Behind a servo motor's rear bracket sits an encoder that must stay dry to IP55. This piece encloses it and carries its cable outlet. Distances run rearward from the bracket's rear face, centred on the shaft; +y is the cable side.
- Bracket: flat seat to radius 36 mm, with a centring step of radius 21 mm, 2.6 mm high; M3 threads at radius 26.5 mm, 45° and every 90°; screw heads 5.6 mm.
- Seal on the seat: rubber sheet 1.5 mm thick, to be squeezed to 1.15 mm.
- Encoder: 40.2 mm across, board top at 24.9 mm, 4 mm more for parts.
- Outlet cap on a flat at y = 29: 22.6 mm wide, reaching from 31.8 mm forward to 10.8 mm. Its two M2 screws lie at 25.3 mm, x = ±7.8, and will be undone in service. The cable's inner plug needs 7.5 × 8 mm.
- Total depth at most 40 mm.
- 30,000 a year.

A drum with a square tower on one side follows what is inside, and PBT-GF30 V0 moulds it in one piece with flame resistance near live electronics. The walls are 1.8 mm with 0.75° of draft, and meet inside on 0.9 mm radii.

It ends 31.8 mm behind the bracket, which leaves 5.1 mm over the board. Four flutes let the screw heads sit close in, and their inner walls guide the cover over the bracket's step with 0.4 mm of play all round. The screws then place it within 0.2 mm, the play in their 3.4 mm holes.

Plastic clamped on rubber would creep and bend. Round each screw a foot 5.4 mm across and 1.15 mm high therefore stands on the bracket, so the screws clamp solid material and the seal is always squeezed by 23%.

The tower's top has an 8 × 8.4 mm hatch for the plug and two blind holes for threaded inserts, since M2 threads cut in plastic would wear in service. A slide in the mould forms all three, and with them the tower's flat top, which has no draft.

Left solid, the block round each insert hole would be 5 mm thick behind the hole, against 1.8 mm in the walls, and would sink and hold voids. Each block therefore has a blind pocket in the middle of its rear face, 3 mm wide, 2.4 mm high and 3.2 mm deep, which leaves 1.8 to 2 mm all round.

The part in CadQuery (millimetres):

```python
"""Encoder cover. Its face on the seal is at z = 0, which is 1.15 behind the bracket's rear face; rearward is -z."""

import math
import cadquery as cq

CLEAR = {2: 2.4, 3: 3.4, 4: 4.5}  # clearance holes, ISO 273
FLANGE_T = 8
FRAME_L = 34.5
SEAM_Z = -FLANGE_T - FRAME_L
BRACKET_T = 5.7
GASKET_FITTED = 1.15
COVER_Z, COVER_END_Z = SEAM_Z - BRACKET_T - GASKET_FITTED, -80
COVER_R, COVER_WALL, COVER_DRAFT = 24.9, 1.8, 0.75
COVER_FILLET = COVER_WALL / 2  # inside, where its walls meet
COVER_SCREW_R, COVER_FLUTE_R, COVER_FOOT_T = 26.5, 3.3, 2.6
FOOT_RIM, FOOT_EAR, FOOT_STOP_D = 1.4, 4.8, 5.4
TOWER_W, TOWER_Y, SHOULDER = 23.6, 29, ((15.5, 19), (11.8, 24.5))
HATCH = (8, 8.4)  # passes the cable's plug
INSERT_D, INSERT_L = 3, 4
SIGNAL_CAP_Z = -73.5
SIGNAL_SCREW_Y = 7.8


def polar(r, angle):
    return r * math.cos(math.radians(angle)), r * math.sin(math.radians(angle))


COVER_SCREWS = [polar(COVER_SCREW_R, 45 + 90 * k) for k in range(4)]
COVER_L = COVER_Z - COVER_END_Z
HATCH_Z = SIGNAL_CAP_Z - COVER_Z


def cover_plan(inset, top, fluted=True):
    """The cover's section: a drum with four screw flutes, and the tower for the cable."""
    flank = [(x - inset, y - inset / 2) for x, y in SHOULDER] + [(TOWER_W / 2 - inset, top)]
    tower = [(8, 10), *flank, *[(-x, y) for x, y in flank[::-1]], (-8, 10), (8, 10)]
    plan = (
        cq.Sketch()
        .push([cq.Location((0, 0, 0), (0, 0, 1), 90)])
        .circle(COVER_R - inset)
        .reset()
        .polygon(tower)
        .clean()
        .push(COVER_SCREWS)
    )
    if fluted:
        plan = plan.circle(COVER_FLUTE_R + inset, mode="s")
    else:
        plan = plan.circle(FOOT_EAR)
    return plan.reset().clean()


def cover_foot():
    return cover_plan(-FOOT_RIM, TOWER_Y + FOOT_RIM, fluted=False)


def cover_drum(inset, top, depth):
    """A section of the cover carried rearward, narrowing by its draft."""
    lean = depth * math.tan(math.radians(COVER_DRAFT))
    rear = cover_plan(inset + lean, top - lean).moved(cq.Location((0, 0, -depth)))
    return cq.Workplane("XY").placeSketch(cover_plan(inset, top), rear).loft(ruled=True)


def rounded_pair(x, y, width, height, radius):
    """Two rounded rectangles, at x and -x."""
    return cq.Sketch().push([(x, y), (-x, y)]).rect(width, height).reset().vertices().fillet(radius).reset()


def cover_room():
    # pads that keep the inserts' holes blind
    pads = (
        cq.Workplane("XY", origin=(0, 0, -COVER_L))
        .placeSketch(rounded_pair(SIGNAL_SCREW_Y + 1.6, TOWER_Y - 2, 9.4, 8, 0.8))
        .extrude(COVER_L + HATCH_Z + 3.2, taper=COVER_DRAFT)
    )
    return (
        cover_drum(COVER_WALL, TOWER_Y - COVER_WALL, COVER_L - COVER_WALL)
        .edges("not >Z")
        .fillet(COVER_FILLET)
        .cut(pads)
    )


def cover_openings():
    """The hatch and the holes for the inserts, in the top of the tower, and the pockets that core the blocks behind these holes."""
    top = cq.Plane(origin=(0, TOWER_Y, HATCH_Z), xDir=(0, 0, 1), normal=(0, -1, 0))
    hatch = (
        cq.Workplane(top)
        .placeSketch(cq.Sketch().rect(*HATCH).vertices().fillet(1).reset())
        .extrude(3, taper=1)
    )
    inserts = (
        cq.Workplane(top)
        .pushPoints([(0, SIGNAL_SCREW_Y), (0, -SIGNAL_SCREW_Y)])
        .circle(INSERT_D / 2)
        .extrude(INSERT_L + 1)
    )
    # blind pockets in the rear face, which end a wall's thickness behind the holes
    pockets = (
        cq.Workplane("XY", origin=(0, 0, -COVER_L))
        .placeSketch(rounded_pair(SIGNAL_SCREW_Y + 0.2, TOWER_Y - 3, 3, 2.4, 0.5))
        .extrude(COVER_L + HATCH_Z - INSERT_D / 2 - COVER_WALL, taper=COVER_DRAFT)
    )
    return hatch.union(inserts).union(pockets)


foot = cq.Workplane("XY").placeSketch(cover_foot()).extrude(-COVER_FOOT_T)
# the screws clamp through these feet
stops = cq.Workplane("XY").pushPoints(COVER_SCREWS).circle(FOOT_STOP_D / 2).extrude(GASKET_FITTED)
screw_holes = (
    cq.Workplane("XY", origin=(0, 0, -COVER_FOOT_T))
    .pushPoints(COVER_SCREWS)
    .circle(CLEAR[3] / 2)
    .extrude(2 * COVER_FOOT_T)
)

cover = (
    cover_drum(0, TOWER_Y + 2, COVER_L)
    .cut(cq.Workplane("XY", origin=(0, TOWER_Y, 0)).box(40, 10, 80, centered=(True, False, True)))
    .union(foot)
    .cut(cover_room())
    .cut(cover_openings())
    .union(stops)
    .cut(screw_holes)
)

result = cover
```
